Where a sprayer drone's leg stands on its skid, a two-piece clamp must join the tubes without welding; design its half. Both tubes are 20 mm outside with 1.5 mm walls, and they cross square. Take the point where their axes meet as datum. The leg ends 10 mm from it, on the skid's surface. The skid runs through, and has a 5 mm hole in each side wall at the datum, square to both tubes. The ground is 22.5 mm below, and a foam sleeve begins 71 mm along the skid. A hard landing presses with 383 N, which the leg's end passes straight to the skid, and can drag the skid along with 190 N. Mud and wash water get in. Two halves make a joint and there are four joints, so 24,000 halves are needed a year.

If both halves are the same, one mould makes the whole joint. Each half therefore has one lug with a 3.7 mm clearance hole and one with a 2.7 mm pilot. Turned to face each other, they pair up, and two 3.5 x 16 tapping screws close them with about 6.8 mm of full thread each; the last 2.8 mm of the 9.6 mm in the pilot is the screw's point.

The lugs stand beside the leg, 40 mm up and 16 mm off its axis. A gap of 0.8 mm between the halves lets the screws squeeze the leg. They can't grip the skid from there, so each half has a peg of 4.9 mm that reaches 2.5 mm into the skid's cross hole. The 190 N drag is shared by two pegs, which gives about 5 MPa of shear.

Walls are 3 mm round the skid and 2.8 mm round the leg. The barrel is 42 mm long on the skid, and the branch covers the leg's last 38 mm. Glass-filled PA6 keeps the clamp stiff, and both half bores form on one core.

CAD program (CadQuery, mm):

```python
"""Half of a foot tee. Its origin is the datum: the skid runs along x, the leg rises along +y, and UP is square to both."""

import math
import cadquery as cq

DRAFT = 1.0
FINE_DRAFT = 0.6
UP, DOWN = (0, 0, 1), (0, 0, -1)
LEG_D = 20
TEE_WALL, TEE_HALF, TEE_BRANCH, TEE_SCREW, TEE_GAP, TEE_LUGS = 3, 21, 48, 40, 0.4, (6, 10)
TEE_PEG = 5  # the hole in the skid's wall that the peg stands in


def tan(degrees):
    return math.tan(math.radians(degrees))


def peg(at, way, d, length, draft):
    """A boss, pin or hole that starts with diameter d and narrows by its draft."""
    cone = cq.Solid.makeCone(d / 2, d / 2 - length * tan(draft), length, cq.Vector(*at), cq.Vector(*way))
    return cq.Workplane(obj=cone)


def half_barrel(d, x0, x1):
    """The upper half of a cylinder along x, with drafted ends."""
    block = (
        cq.Workplane("XY", origin=((x0 + x1) / 2, 0, TEE_GAP))
        .rect(x1 - x0, 2 * d)
        .extrude(d - TEE_GAP, taper=DRAFT)
    )
    return cq.Workplane("YZ", origin=(x0, 0, 0)).circle(d / 2).extrude(x1 - x0).intersect(block)


d = LEG_D
angle = 90
pilots = (False, True)
tee_screws = [(-(d / 2 + 6), TEE_SCREW), (d / 2 + 6, TEE_SCREW)]

half = half_barrel(LEG_D + 2 * TEE_WALL, -TEE_HALF, TEE_HALF).union(
    half_barrel(d + 2 * TEE_WALL - 0.4, 0, TEE_BRANCH).rotate((0, 0, 0), (0, 0, 1), angle)
)
for (x, y), pilot in zip(tee_screws, pilots):
    half = half.union(peg((x, y, TEE_GAP), UP, 10, TEE_LUGS[pilot] - TEE_GAP, DRAFT))
    half = half.cut(peg((x, y, 0), UP, 2.7 if pilot else 3.7, 12, -FINE_DRAFT))

half = (
    half.cut(cq.Workplane("YZ").circle(LEG_D / 2).extrude(30, both=True))
    .cut(cq.Workplane("XZ").circle((d - 0.02) / 2).extrude(-60))
    .union(peg((0, 0, LEG_D / 2 + 0.5), DOWN, TEE_PEG - 0.1, 3, 2))
)

result = half
```
